This is the right half of the housing that carries a robot arm's shoulder shaft and takes the thrust of the actuator that lifts the arm; it also keeps rain out of the openings in the deck below, and 120 are needed a year. From the shoulder axis and the arm's mid-plane, where the left half joins, the deck lies 68 mm below; a flanged bush of 38 mm outside diameter sits on the axis, with its 4 mm flange ending at 36 mm, just short of the moving strut; and the actuator's 10 mm tail pin, 50 mm long, lies 304 mm behind and 42 mm below, with a 5 mm lead pointing down at 21.5 mm. The actuator's body is 52 mm wide, its crank sweeps a radius of 63.5 mm below the axis, and its 8,000 N are shared by the two halves.

The actuator pushes shaft and tail pin apart, so the bracket is really a tie with 4,000 N in it. One milled piece keeps both seats in line without a joint between them. I mill it from 6061 block.

The outer face stands at 32 mm, where the bush's flange seats. A 4 mm side wall leaves 2 mm beside the actuator. Even at the low tail, 61 mm high, the wall sees 4,000 / 244 = 16 MPa of plain tension. A boss runs inward to 16.5 mm and gives the bush a seat 15.5 mm long.

The tail pin sits 10.7 mm deep in a thickened pad. Less the chamfers, it bears there with about 4,000 / (10 × 9.7) = 41 MPa. A 5.4 mm slot below it lets the lead down into the hull and stops the pin from turning.

The underside is open for actuator and crank. Three M5 threads take screws from under the deck, and four more at the mid-plane take the left half's.

The model, in build123d:

```python
"""Right bracket."""

import math
from build123d import *

RIGHT = (1, 0, 0)
LEFT = (-1, 0, 0)
UP = (0, 0, 1)
DOWN = (0, 0, -1)
PITCH = {3: 0.5, 4: 0.7, 5: 0.8, 6: 1, 8: 1.25, 12: 1.5, 16: 1.5, 20: 1.5}  # ISO 261; fine threads from M12 on
EDGE = 0.5
HULL_TOP = 160
DECK_T = 5
GASKET_GAP = 2
DECK_Z = HULL_TOP + GASKET_GAP
DECK_TOP = DECK_Z + DECK_T
SHOULDER = (605, DECK_TOP + 68)
HOUSING_X, SHOULDER_R, SHOULDER_TAIL, SHOULDER_WALL, SHOULDER_RIM = 32, 62, -336, 4, 3
SHOULDER_FOOT = DECK_TOP - SHOULDER[1]
SHOULDER_SCREWS = [(-329, -17), (-329, -40), (-22, 50), (52, 16)]
SHOULDER_FEET = [(20, -329), (27, -120), (27, -10)]
ACTUATOR_PIN = (-304, -42)
PIN_D = 10
TAIL_SEAT = (14.3, 11)
LOAD_SLOT = 5.4
BUSH = (30, 38, 20, 46, 4)  # ISO 2795: bore, outside, length, flange, its thickness
ON_TOP = (Align.CENTER, Align.CENTER, Align.MAX)
THREADS = {}  # the threads of each piece, noted as they are drawn


def toward(way, points):
    """Places whose z points the given way: out of a hole, or from a screw's tip to its head."""
    return [Location(Plane(p, z_dir=way)) for p in points]


def on_x(x, points, way=None):
    """Places on the face at x, from (y, z); they look away from x = 0 unless a way is given."""
    return toward(way or (RIGHT if x > 0 else LEFT), [(x, y, z) for y, z in points])


def on_z(z, points, way=UP):
    return toward(way, [(x, y, z) for x, y in points])


def bore(places, d, depth, lead=0):
    with Locations(places):
        Cylinder(d / 2, depth, align=ON_TOP, mode=Mode.SUBTRACT)
        if lead:
            Cone(d / 2, d / 2 + lead, lead, align=ON_TOP, mode=Mode.SUBTRACT)


def thread(piece, places, m, depth, male=False, pitch=None):
    for place in places:
        ends = [[round(v, 3) for v in (place * Pos(0, 0, -z)).position] for z in (0, depth)]
        entry = {"male": male, "d": m, "pitch": pitch or PITCH[m], "from": ends[0], "to": ends[1]}
        if entry not in THREADS.setdefault(piece, []):
            THREADS[piece].append(entry)


def tap(piece, places, m, depth, blind=True):
    bore(places, m, depth)
    if blind:
        bore(places, m - PITCH[m], depth + 2.5 * PITCH[m])
    thread(piece, places, m, depth)


def wrap(*circles):
    """The face inside a band drawn taut round circles (x, y, r), given counter-clockwise."""
    ways = [math.atan2(b[1] - a[1], b[0] - a[0]) - math.acos((a[2] - b[2]) / math.dist(a[:2], b[:2])) for a, b in zip(circles, circles[1:] + circles[:1])]
    rim = lambda c, way: (c[0] + c[2] * math.cos(way), c[1] + c[2] * math.sin(way))
    edges = []
    for a, b, way, onward in zip(circles, circles[1:] + circles[:1], ways, ways[1:] + ways[:1]):
        edges.append(Edge.make_line(rim(a, way), rim(b, way)))
        if b[2]:
            edges.append(Edge.make_three_point_arc(rim(b, way), rim(b, way + (onward - way) % math.tau / 2), rim(b, onward)))
    return Face(Wire(edges))


def panel(x0, x1, y0, y1, r=0, mode=Mode.ADD):
    """A rectangle between limits, in the sketch that is open."""
    with Locations(((x0 + x1) / 2, (y0 + y1) / 2)):
        RectangleRounded(abs(x1 - x0), abs(y1 - y0), r, mode=mode) if r else Rectangle(abs(x1 - x0), abs(y1 - y0), mode=mode)


def circles(points, d, mode=Mode.SUBTRACT):
    with Locations(points):
        Circle(d / 2, mode=mode)


def shoulder_shell(name, s):
    """Half of the housing that carries the shoulder shaft and takes the actuator's thrust."""
    foot, wall, inside = SHOULDER_FOOT, SHOULDER_RIM, HOUSING_X - SHOULDER_WALL
    with BuildPart() as shell:
        with BuildSketch(Plane.YZ) as outline:
            add(wrap((0, 0, SHOULDER_R), (-SHOULDER_R, foot, 0), (SHOULDER_R - 24, foot + 24, 24)))
            add(wrap((SHOULDER_TAIL, foot, 0), (0, foot, 0), (0, 5, 0), (SHOULDER_TAIL + 10, -17, 10)))
            fillet(outline.vertices().sort_by_distance((-SHOULDER_R, 4))[0], 10)
        extrude(amount=s * HOUSING_X)
        with BuildSketch(Plane.YZ) as room:
            add(wrap((0, 0, SHOULDER_R - wall), (-40, foot + wall, 0), (SHOULDER_R - 24, foot + 24, 24 - wall)))
            add(wrap((SHOULDER_TAIL + 14, foot - 10, 0), (5, foot - 10, 0), (5, 1, 0), (SHOULDER_TAIL + 22, -18, 8)))
            circles(SHOULDER_SCREWS[2:], 13)
            fillet([v for v in room.vertices() if abs(math.hypot(v.X, v.Y) - SHOULDER_R + wall) < 1e-4 and any(math.dist((v.X, v.Y), p) < 7 for p in SHOULDER_SCREWS)], 5.5)
        extrude(amount=s * inside, mode=Mode.SUBTRACT)
        with BuildSketch(Plane.YZ.offset(s * inside)):
            Circle(25)
        extrude(amount=-s * 11.5)
        with BuildSketch(Plane.YZ.offset(s * inside)):
            panel(SHOULDER_TAIL + 8, ACTUATOR_PIN[0] + 12, foot, -24)
            panel(SHOULDER_TAIL + 14, 0, -30, 0, 6, Mode.SUBTRACT)
        extrude(amount=-s * 13.7)
        with BuildSketch(Plane.YZ.offset(s * inside)):
            panel(-135, 11, foot, foot + 20)
            panel(5, 40, foot + wall, 0, 6, Mode.SUBTRACT)
        extrude(amount=-s * 6)
        bore(on_x(s * HOUSING_X, [(0, 0)]), BUSH[1], HOUSING_X, EDGE)
        bore(on_x(s * TAIL_SEAT[0], [ACTUATOR_PIN], (-s, 0, 0)), PIN_D, TAIL_SEAT[1], EDGE)
        tap(name, on_z(foot, [(s * x, y) for x, y in SHOULDER_FEET], DOWN), 5, 13)
    return shell.part


with BuildPart() as bracket:
    add(shoulder_shell("Right bracket", 1))
    with BuildSketch(Plane.YZ.offset(TAIL_SEAT[0])):  # clocks the load pin, and takes its lead down into the hull
        panel(ACTUATOR_PIN[0] - LOAD_SLOT / 2, ACTUATOR_PIN[0] + LOAD_SLOT / 2, SHOULDER_FOOT, ACTUATOR_PIN[1])
    extrude(amount=TAIL_SEAT[1], mode=Mode.SUBTRACT)
    tap("Right bracket", on_x(0, SHOULDER_SCREWS, LEFT), 5, 13)

result = bracket.part
```
